A small camera drone, built 20 times a year, needs a body that houses its pilot's camera and radios. The datum is the underside, over the frame's centre, nose toward -y. The frame's deck offers 3 mm pegs, 1.6 mm high, at (8.5, -14) and (-8.5, 14), and M2 screws that rise 5.6 mm at (±10.2, ±22.8). Two further screw heads at (0, ±18) must stay reachable from above, and wires come up through 13 x 7 mm at y = 7. Inside go a 19 mm square camera with M2 side threads, tilting from level to 50° up near y = -42, a 16 x 19 mm transmitter and two upright boards of 11 x 18 x 1 mm. A 6.2 mm whip antenna and a 50 mm wide T antenna sit at the tail. A light bar 3 mm high is held to the floor's front edge by 8.8 mm wide tape, and six 0.8 mm wires from a satellite module outside come in through the cheek at -x, near y = -23. A sprung lid catches on two edges 2 mm thick, at y = -29.5 and 9.5 and height 23. An 18 mm wide lock slides on behind it, with a 0.75 mm barb at y = 13 and a bolt that passes under the edge. The lid may pass on 2 N.

The lid and lock catch on the undersides of the roof, and support scars there would spoil the catch. Powder-printed PA12 leaves none.

The body is an open channel 29.5 mm wide with 2.75 mm walls. That leaves 24 mm inside, so the camera has 2.5 mm a side for spacers. Curved slots in the cheeks take its screws, and the floor is open beneath it because its rear edge dips through when it looks up.

Two roof bridges leave a 39 mm hatch for plugging in the leads. The rear one has a groove for the lock's barb and a notch through which its bolt drops.

One peg gets a round 3.4 mm hole and the other a slot that points at it, so print scatter doesn't bind. The inserts go in from above and are pulled down onto a shoulder. Grooved ribs hold the upright boards. A tube leaning back 20° carries the whip, and the T antenna is taped to a bar behind a vent. Two fins stand at the tail.

CAD program (CadQuery, mm):

```python
"""Canopy. Open channel with camera cheeks, two roof bridges, tail deck, antenna tube and fins; origin under it, over the frame's centre."""

import math
import cadquery as cq

M2_CLEAR = 2.4
M2_CBORE = 4.4
INSERT_D, INSERT_L = 3, 3  # heat-set insert at the size of its hole, without its 3.6 knurl
LEAD_IN = 0.3
FIT = 0.2  # play between printed faces
PEG_FLOAT = 0.3  # further play each way at the far pegs, for the scatter between two prints
TRAILING_EDGE = 1.2  # of the fins
BOARD_HOLES = 25.5  # whoop pattern, turned 45 degrees
STACK_R = BOARD_HOLES / math.sqrt(2)
CANOPY_SCREWS = (20.4, 45.6)  # spacing across and along the body
PEG_D = 3
PEGS = [(8.5, -14), (-8.5, 14)]
WIRE_HOLE, WIRE_HOLE_Y = (13, 7, 1.5), 7  # passes the plugs one by one
CANOPY_W, CANOPY_H, WALL, FLOOR_T, ROOF_T, EDGE = 29.5, 23, 2.75, 3, 2, 1
INNER_W = CANOPY_W - 2 * WALL
NOSE_Y, NOSE_H, KNEE, BROW_Y, NAPE_Y, WALL_END, DECK_END, BAR_END = -56.5, 1.5, (-49.5, 14.5), -40, 19.5, 30.5, 46.5, 51
ROOF_FRONT, HATCH = -39, (-29.5, 9.5)
CHIN_END, FLOOR_START, FLOOR_GAP_W, CHIN_RECESS_W, TAIL_RECESS_W, RECESS = -47.5, -27, 20, 15.4, 19.4, 0.6
BOSS_D, BOSS_H = 6.4, 5.6
SLOT_CENTRE = (-27, 3.3)
SLOT_R = 16.8
SLOT_W = 2.8
SLOT_ANGLES = (126, 171)
SPARE_PIVOT = (-32.5, 10.2)
WINDOW_R, FLOOR_CORNER_R, BAR_R = 1.4, 0.8, 1
WINDOW = [(-26, 4.6), (-18, 4.6), (-18, 14), (-26, 14)]
VENT, VENT_W = ((-10, 6.2), (-8.5, 13)), 3.2
TRIANGLE = [(4.5, 3), (21.5, 3), (13.5, 18.5)]
COAX_SLOT_Y, COAX_SLOT = 36.8, (13.4, 4.6)
TAIL_VENT_W, TAIL_VENT_Y = 20.6, 42.6
FIN_ROOT = (12.7, 29.5, 16.8, 4.2, 4)  # x, leading edge, chord, thickness, toe-out
FIN_TIP, FIN_H = (26.8, 43, 10, 2.8, 4), 21
TUBE_Y, TUBE_LEAN, TUBE_D, TUBE_BORE, TUBE_L, TUBE_WINDOW = 29.6, 20, 9.6, 6.6, 10.6, (5.4, 7)
TUBE_ROOT, TUBE_EDGE_R = 2.5, 0.5
MOUNT_Y, MOUNT_SLOT, MOUNT_RIB, MOUNT_H, MOUNT_GAP = -1.2, 11.6, 1.6, 10, 1  # module mounts
MOUNT_LIP_T, MOUNT_LIP_W = 1, 1
LOCK_GROOVE_Y, LOCK_GROOVE = 13.2, (2.8, 0.9)
LOCK_W = 18
LOCK_JAW_TIP = 10.6
BOLT_LAP, BOLT_TIP_W = 3, 5  # the jaw's tip passes through the lid's hook
LOCK_SLIDE = NAPE_Y + FIT + LEAD_IN - LOCK_JAW_TIP  # slid back so far, the lock lifts off
MODULE_T = 1
MODULE_X = INNER_W / 2 - MOUNT_GAP
WHIP_FOOT = 2


def polar(radius, angle):
    return radius * math.cos(math.radians(angle)), radius * math.sin(math.radians(angle))


def aerofoil(plane, chord, thickness):
    """A printable section, from its round nose at the plane's origin along x to a blunt tail."""
    nose = 0.7 * thickness
    return (
        cq.Workplane(plane)
        .moveTo(nose, thickness / 2)
        .ellipseArc(nose, thickness / 2, 90, 270)
        .lineTo(chord, -TRAILING_EDGE / 2)
        .lineTo(chord, TRAILING_EDGE / 2)
        .close()
        .val()
    )


def peg_seats(near, far, peg_d):
    """A round seat for the near peg, and for the far one a slot that points at it."""
    angle = math.degrees(math.atan2(far[1] - near[1], far[0] - near[0]))
    seat_d = peg_d + 2 * FIT
    return (
        cq.Workplane("XY")
        .pushPoints([near])
        .circle(seat_d / 2)
        .pushPoints([far])
        .slot2D(2 * PEG_FLOAT + seat_d, seat_d, angle)
        .extrude(FLOOR_T)
    )


def bolt_outline(play=0, back=0):
    """Corners of the lock's bolt in plan; its flanks run at 45 degrees, so that it prints on end."""
    tip, root = HATCH[1] - BOLT_LAP - play, LOCK_JAW_TIP
    half = [(BOLT_TIP_W / 2 + play / 2, tip + back), (BOLT_TIP_W / 2 + play / 2 + root - tip, root + back)]
    return half + [(-x, y) for x, y in half[::-1]]


def floor_block(y, width, length, radius):
    """A block as thick as the floor, with rounded corners, centred at y."""
    return (
        cq.Workplane("XY", origin=(0, y, 0))
        .box(width, length, FLOOR_T, centered=(True, True, False))
        .edges("|Z")
        .fillet(radius)
    )


TUBE_PLANE = cq.Plane(origin=(0, TUBE_Y, FLOOR_T), xDir=(1, 0, 0), normal=(0, *polar(1, 90 - TUBE_LEAN)))

canopy = (
    cq.Workplane("YZ")
    .polyline([(NOSE_Y, 0), (DECK_END, 0), (DECK_END, FLOOR_T), (WALL_END, FLOOR_T), (NAPE_Y, CANOPY_H), (BROW_Y, CANOPY_H), KNEE, (NOSE_Y, NOSE_H)])
    .close()
    .extrude(CANOPY_W / 2, both=True)
    .edges()
    .filter(lambda e: abs(e.Center().x) > CANOPY_W / 2 - 0.01 and e.Center().y < 0 and e.Center().z > 0.01)
    .chamfer(EDGE)
)
under = CANOPY_H - ROOF_T
channel = (
    cq.Workplane("YZ")
    .polyline([(NOSE_Y, FLOOR_T), (WALL_END, FLOOR_T), (WALL_END, CANOPY_H), (NAPE_Y, CANOPY_H), (NAPE_Y, under), (HATCH[1], under), (HATCH[1], CANOPY_H),
               (HATCH[0], CANOPY_H), (HATCH[0], under), (ROOF_FRONT, under), (ROOF_FRONT, CANOPY_H), (NOSE_Y, CANOPY_H)])
    .close()
    .extrude(INNER_W / 2, both=True)
)
canopy = canopy.cut(channel)

# cheeks: camera slot, spare pivot, cable window, vent and triangle
windows = (
    cq.Sketch()
    .polygon([*WINDOW, WINDOW[0]])
    .polygon([*TRIANGLE, TRIANGLE[0]])
    .vertices()
    .fillet(WINDOW_R)
)
canopy = canopy.cut(cq.Workplane("YZ").placeSketch(windows).extrude(CANOPY_W, both=True))

start, end = SLOT_ANGLES
middle = (start + end) / 2
inner_r, outer_r = SLOT_R - SLOT_W / 2, SLOT_R + SLOT_W / 2
cap = math.hypot(SLOT_R, SLOT_W / 2)  # the ends' outermost points, from the slot's centre
cap_angle = math.degrees(math.atan2(SLOT_W / 2, SLOT_R))
camera_slot = (
    cq.Workplane("YZ", origin=(0, *SLOT_CENTRE))
    .moveTo(*polar(outer_r, start))
    .threePointArc(polar(outer_r, middle), polar(outer_r, end))
    .threePointArc(polar(cap, end + cap_angle), polar(inner_r, end))
    .threePointArc(polar(inner_r, middle), polar(inner_r, start))
    .threePointArc(polar(cap, start - cap_angle), polar(outer_r, start))
    .close()
    .extrude(CANOPY_W, both=True)
)
vent_y, vent_z = VENT[1][0] - VENT[0][0], VENT[1][1] - VENT[0][1]
vent_and_pivot = (
    cq.Workplane("YZ")
    .pushPoints([((VENT[0][0] + VENT[1][0]) / 2, (VENT[0][1] + VENT[1][1]) / 2)])
    .slot2D(math.hypot(vent_y, vent_z) + VENT_W, VENT_W, math.degrees(math.atan2(vent_z, vent_y)))
    .pushPoints([SPARE_PIVOT])
    .circle(M2_CLEAR / 2)
    .extrude(CANOPY_W, both=True)
)
canopy = canopy.cut(camera_slot).cut(vent_and_pivot)

# floor: the bar of the receiver's antenna, recesses, vents and wire ways
canopy = canopy.union(floor_block((DECK_END + BAR_END) / 2 - BAR_R, INNER_W, BAR_END - DECK_END + 2 * BAR_R, BAR_R))
chin_recess = cq.Workplane("XY", origin=(0, NOSE_Y, FLOOR_T - RECESS)).box(
    CHIN_RECESS_W, CHIN_END - NOSE_Y, RECESS, centered=(True, False, False)
)
tail = cq.Workplane("XY", origin=(0, NAPE_Y, FLOOR_T - RECESS))
tail_recess = tail.box(TAIL_RECESS_W, TAIL_VENT_Y + BAR_R - NAPE_Y, RECESS, centered=(True, False, False)).cut(
    cq.Workplane("XY", origin=(0, NAPE_Y, FLOOR_T - RECESS)).box(TUBE_WINDOW[0], TUBE_Y - NAPE_Y, RECESS, centered=(True, False, False))
)
canopy = (
    canopy.cut(chin_recess)
    .cut(tail_recess)
    .cut(floor_block((CHIN_END + FLOOR_START) / 2, FLOOR_GAP_W, FLOOR_START - CHIN_END, FLOOR_CORNER_R))
    .cut(floor_block(WIRE_HOLE_Y, *WIRE_HOLE))
    .cut(cq.Workplane("XY", origin=(0, COAX_SLOT_Y, 0)).slot2D(*COAX_SLOT).extrude(FLOOR_T))
    .cut(peg_seats(*PEGS, PEG_D))
    .cut(floor_block((TAIL_VENT_Y + DECK_END) / 2, TAIL_VENT_W, DECK_END - TAIL_VENT_Y, FLOOR_CORNER_R))
)

# the two further screws, at (0, ±18), and their key pass through, so that they come out with the canopy in place
canopy = canopy.cut(
    cq.Workplane("XY").pushPoints([(0, -STACK_R), (0, STACK_R)]).circle(M2_CBORE / 2).extrude(CANOPY_H)
)
# the lock's bolt drops through the rear bridge
canopy = canopy.cut(
    cq.Workplane("XY", origin=(0, 0, under)).polyline(bolt_outline(LEAD_IN, LOCK_SLIDE)).close().extrude(ROOF_T)
)

# bosses for the inserts, which are set from above
canopy = (
    canopy.union(cq.Workplane("XY").rarray(*CANOPY_SCREWS, 2, 2).circle(BOSS_D / 2).extrude(BOSS_H))
    .copyWorkplane(cq.Workplane("XY", origin=(0, 0, BOSS_H)))
    .rarray(*CANOPY_SCREWS, 2, 2)
    .cboreHole(M2_CLEAR, INSERT_D, INSERT_L, BOSS_H)
    .rarray(*CANOPY_SCREWS, 2, 2)
    .cskHole(M2_CLEAR, INSERT_D + 2 * LEAD_IN, 90, BOSS_H)
)

# module mounts: a pair of grooved ribs on each wall
depth = MOUNT_GAP + MODULE_T + 2 * FIT + MOUNT_LIP_T
groove = MODULE_T + 2 * FIT
rib_origin = (INNER_W / 2 - depth / 2, MOUNT_Y, FLOOR_T)
mounts = (
    cq.Workplane("XY", origin=rib_origin)
    .rect(depth, MOUNT_SLOT + 2 * MOUNT_RIB)
    .extrude(MOUNT_H)
    .cut(cq.Workplane("XY", origin=rib_origin).rect(depth, MOUNT_SLOT - 2 * MOUNT_LIP_W).extrude(MOUNT_H))
    .cut(cq.Workplane("XY", origin=(MODULE_X - groove / 2, MOUNT_Y, FLOOR_T)).rect(groove, MOUNT_SLOT).extrude(MOUNT_H))
)
canopy = canopy.union(mounts).union(mounts.mirror("YZ"))
canopy = canopy.cut(
    cq.Workplane("XY", origin=(0, LOCK_GROOVE_Y, CANOPY_H)).rect(LOCK_W + 2 * FIT, LOCK_GROOVE[0]).extrude(-LOCK_GROOVE[1])
)

# antenna tube, with a window for the coaxial lead
tube = (
    cq.Workplane(TUBE_PLANE)
    .workplane(offset=-TUBE_ROOT)
    .circle(TUBE_D / 2)
    .extrude(TUBE_ROOT + TUBE_L)
    .faces(">Z")
    .edges()
    .fillet(TUBE_EDGE_R)
    .copyWorkplane(cq.Workplane(TUBE_PLANE).workplane(offset=TUBE_L))
    .cskHole(TUBE_BORE, TUBE_BORE + 2 * LEAD_IN, 90, TUBE_L - WHIP_FOOT)
    .cut(cq.Workplane("XY", origin=(0, TUBE_Y, 0)).rect(2 * TUBE_D, 2 * TUBE_D).extrude(-TUBE_D))
    .cut(
        cq.Workplane("XZ", origin=(0, TUBE_Y, FLOOR_T + TUBE_WINDOW[1] / 2))
        .rect(*TUBE_WINDOW)
        .extrude(TUBE_D)
    )
)
canopy = canopy.union(tube)

sections = [
    aerofoil(cq.Plane(origin=(x, y, z), xDir=(*polar(1, 90 + toe), 0), normal=(0, 0, 1)), chord, thickness)
    for (x, y, chord, thickness, toe), z in ((FIN_ROOT, FLOOR_T), (FIN_TIP, FIN_H))
]
fin = cq.Workplane(obj=cq.Solid.makeLoft(sections, True))
canopy = canopy.union(fin).union(fin.mirror("YZ"))

result = canopy
```
